Two carriages of a linear axis close on each other, and a runaway must end on one urethane buffer, 14 in diameter and 20 long with an M4 stud 6 long, held out from one carriage toward the other. The buffer must touch when the carriage bodies' facing ends are 106 mm apart, and it then absorbs 7.7 J while it squeezes by about 6.5 mm. The carrying face has an M4 thread on the buffer's axis; the base's floor lies 8.5 mm below that axis and a nut flange 8 mm above it. Yearly need: 300.

The length follows from the gap: 106 less the 20 buffer leaves 86. A plain post does the job, sawn from 12 mm hexagon bar in 6061-T6, with both ends drilled and tapped M4 in a jig. The flats take a spanner, so nothing has to be milled.

Over its corners the hexagon measures 13.9, so it stays within the buffer's own diameter and clears floor and flange by at least 1 mm.

If the buffer's force rises evenly, its peak is 2 × 7.7 / 0.0065 = 2,370 N. On about 112 mm² at a tapped end that is 21 MPa, which aluminium takes easily. The force presses post and carriage together, so the threads only locate. They run 8.5 deep, enough for the buffer's 6 mm stud at one end and half of a 14 mm set screw at the other.

CAD program (build123d, mm):

```python
"""Centre stop. Hexagon post on slider A that carries the inner buffer toward slider B"""

from build123d import *

LENGTH = 740
MIDDLE = LENGTH / 2
OPEN = 280  # from the middle to a slider's centre
SLIDER_X = (MIDDLE - OPEN, MIDDLE + OPEN)
STROKE = 175
OVERTRAVEL = 6  # from each end of the stroke to a buffer; the limit sensors trip within 3.2
CORE = {2.5: 2.05, 3: 2.5, 4: 3.3, 5: 4.2, 6: 5}
SPIGOT_L = 18
SLIDER_L = 92
FACE_X = SLIDER_L / 2
BUFFER_L = SLIDER_X[0] - FACE_X - OVERTRAVEL - SPIGOT_L
STOP_AF, STOP_L = 12, 2 * (OPEN - STROKE - FACE_X - OVERTRAVEL) - BUFFER_L
STOP_TAP = 8.5
STOP_DRILL = 10
HIGH = (Align.CENTER, Align.CENTER, Align.MAX)


def facing(at, way):
    """A place whose z axis points that way."""
    return Location(Plane(origin=at, z_dir=way))


def ends(x, way, spots):
    """Places (y, z) on the face at x that looks along way * X."""
    return [facing((x, y, z), (way, 0, 0)) for y, z in spots]


def drilled(places, d, depth, lead_in=0):
    with Locations(*places):
        Cylinder(d / 2, depth, align=HIGH, mode=Mode.SUBTRACT)
        if lead_in:
            Cone(d / 2 - lead_in, d / 2 + lead_in, 2 * lead_in, align=HIGH, mode=Mode.SUBTRACT)


def tapped(places, size, thread, depth=None):
    drilled(places, size, thread)
    if depth:
        drilled(places, CORE[size], depth)


with BuildPart() as post:
    with BuildSketch(Plane.YZ):
        RegularPolygon(STOP_AF / 2, 6, major_radius=False)
    extrude(amount=STOP_L)
    for x, way in ((0, -1), (STOP_L, 1)):
        tapped(ends(x, way, [(0, 0)]), 4, STOP_TAP, STOP_DRILL)

result = post.part
```
